This plate closes the back of a robot's base and holds the sockets for its two cabinet cables. Datum: the plate's centre, y across, z up.
- The base offers a flat land 176 × 90 mm round a window 164 × 62 mm, with M5 threads at y = -81, 0, 23 and 81, z = ±38.
- Power socket at y = -57: shell 44.5 mm, four M3 screws on a 39.7 mm square.
- Signal socket at y = -5: shell 31.8 mm, four M3 screws on a 29.4 mm square.
- Both sockets seat on the plate's outer face with flanges 3 mm thick; their M3 screws are 6 mm long.
- A battery board, 60 × 58 mm and centred at y = 50, must come out through the plate while the sockets stay in place. Its lid lies on the plate and shares the four screws at y = 23 and 81.
- An M4 earth screw enters from inside at y = -28, z = -24, and needs sound electrical contact.
- People pull on the cables. Indoors, with welding dust. 400 a year.

Flat work with many openings suits laser cutting: one program makes the outline, both socket holes and the battery window, with no tool to pay for. The small threads are tapped afterwards.

I choose 4 mm S235. The M3 screws grip six turns of thread in it, so the sockets need no loose nuts behind the plate, and steel threads stand repeated fitting. Zinc plating keeps rust off and still conducts at the earth screw.

The socket holes are 1 mm larger than the shells. The battery window is 62 × 60 mm, 1 mm clear of the board all round. Between the signal socket and that window 7.6 mm of plate remains. All eight M5 holes are plain 5.5 mm: four screws hold the plate alone, so it stays put when the lid's four come out.

CAD program (build123d, mm):

```python
"""Connector plate. Here x and y are the brief's y and z; z points outward, from 0 on the base's land."""

import math
from typing import NamedTuple
from build123d import *

SUB = Mode.SUBTRACT
PITCH = {3: 0.5, 4: 0.7, 5: 0.8, 6: 1.0, 8: 1.25, 10: 1.5, 12: 1.75}
CLEAR = {3: 3.4, 4: 4.5, 5: 5.5, 6: 6.6, 8: 9, 10: 11}


class Holes(NamedTuple):
    """Like holes that enter one face; the face's z points out of the metal."""

    face: Plane
    spots: list
    d: float
    depth: float  # of the full diameter or the thread
    pitch: float = 0  # tapped
    reamed: bool = False
    sink: tuple = ()  # counterbore: diameter, depth

    @property
    def drill(self):
        return round(self.d - self.pitch + 0.001, 1) if self.pitch else round(self.d - (0.5 if self.d > 13 else 0.2) * self.reamed, 1)

    @property
    def drilled(self):
        return self.depth + 3 * self.pitch + 0.5 * self.reamed

    def seats(self, above=0.0, frame=Location()):
        return [frame * self.face.location * Pos(x, y, above) for x, y in self.spots]


def tapped(face, spots, m, depth, pitch=None):
    return Holes(face, spots, m, depth, pitch or PITCH[m])


def corners(x, y, centre=(0, 0)):
    return [(centre[0] + i * x, centre[1] + k * y) for i, k in ((1, 1), (-1, 1), (-1, -1), (1, -1))]


def plan(z, x=0, y=0):
    """Looks up; its coordinates are x, y."""
    return Plane((x, y, z), (1, 0, 0), (0, 0, 1))


def under(z, x=0, y=0):
    """Looks down; its coordinates are x, -y."""
    return Plane((x, y, z), (1, 0, 0), (0, 0, -1))


def flipped(points):
    return [(p[0], -p[1], *p[2:]) for p in points]


def outline(plane, points):
    """A closed sketch through corners (x, y) or (x, y, radius)."""
    if sum(a[0] * b[1] - a[1] * b[0] for a, b in zip(points, [*points[1:], points[0]])) < 0:
        points = points[::-1]
    spots, turns = [Vector(p[0], p[1]) for p in points], []
    for k, p in enumerate(points):
        here, a, b = spots[k], (spots[k - 1] - spots[k]).normalized(), (spots[(k + 1) % len(spots)] - spots[k]).normalized()
        r, half = p[2] if len(p) > 2 else 0, math.radians(a.get_angle(b)) / 2
        turns.append((here + a * (r / math.tan(half)), here + (a + b).normalized() * (r / math.sin(half) - r), here + b * (r / math.tan(half))) if r else (here, None, here))
    edges = []
    for (start, middle, end), following in zip(turns, turns[1:] + turns[:1]):
        if middle:
            edges.append(Edge.make_three_point_arc(start, middle, end))
        if (following[0] - end).length > 1e-6:
            edges.append(Edge.make_line(end, following[0]))
    return Face(Wire(edges)).moved(plane.location)


def drill(*sets):
    """Sinks holes, with their drill points, threads and counterbores."""
    for h in sets:
        point = h.drill / 2 / math.tan(math.radians(59))
        mouth = [(h.sink[0] / 2, 0), (h.sink[0] / 2, -h.sink[1]), (h.d / 2, -h.sink[1])] if h.sink else [(h.d / 2, 0)]
        pilot = [(h.drill / 2, -h.depth), (h.drill / 2, -h.drilled)] if h.drill < h.d else []
        tool = Solid.revolve(outline(Plane.XZ, [(0, 0), *mouth, (h.d / 2, -h.depth), *pilot, (0, -h.drilled - point)]), 360, Axis.Z)
        add([tool.moved(seat) for seat in h.seats()], mode=SUB)


PLATE_W = 176
PLATE_H = 90
PLATE_T = 4
SOCKET_YS = (-57, -5)
LID_Y = 52
PLATE_SPOTS, LID_SPOTS = corners(40.5, 38, (-40.5, 0)), corners(29, 38, (LID_Y, 0))


class Socket(NamedTuple):
    """A round panel socket with a square flange, SAE AS50151."""

    y: float
    square: float
    pitch: float
    shell: float
    pins: tuple  # ring by ring, from outside

    @property
    def spots(self):
        return corners(self.pitch / 2, self.pitch / 2, (self.y, 0))


POWER_SOCKET, SIGNAL_SOCKET = Socket(SOCKET_YS[0], 50.8, 39.7, 44.5, (18, 12, 6, 1)), Socket(SOCKET_YS[1], 38.1, 29.4, 31.8, (12, 5))
BOARD_Y = 50
BOARD = (60, 58)
BOARD_R = 5
EARTH_AT = (-28, -24)
PLATE_HOLES = {
    "sockets": tapped(plan(PLATE_T), POWER_SOCKET.spots + SIGNAL_SOCKET.spots, 3, PLATE_T + 2),
    "earth": tapped(under(0), flipped([EARTH_AT]), 4, PLATE_T + 2),
}

with BuildPart() as plate:
    with BuildSketch():
        RectangleRounded(PLATE_W, PLATE_H, 6)
        with Locations(PLATE_SPOTS + LID_SPOTS):
            Circle(CLEAR[5] / 2, mode=SUB)
        with Locations((BOARD_Y, 0)):
            RectangleRounded(BOARD[0] + 2, BOARD[1] + 2, BOARD_R, mode=SUB)
        for socket in (POWER_SOCKET, SIGNAL_SOCKET):
            with Locations((socket.y, 0)):
                Circle(socket.shell / 2 + 0.5, mode=SUB)
    extrude(amount=PLATE_T)
    drill(*PLATE_HOLES.values())

result = plate.part
```
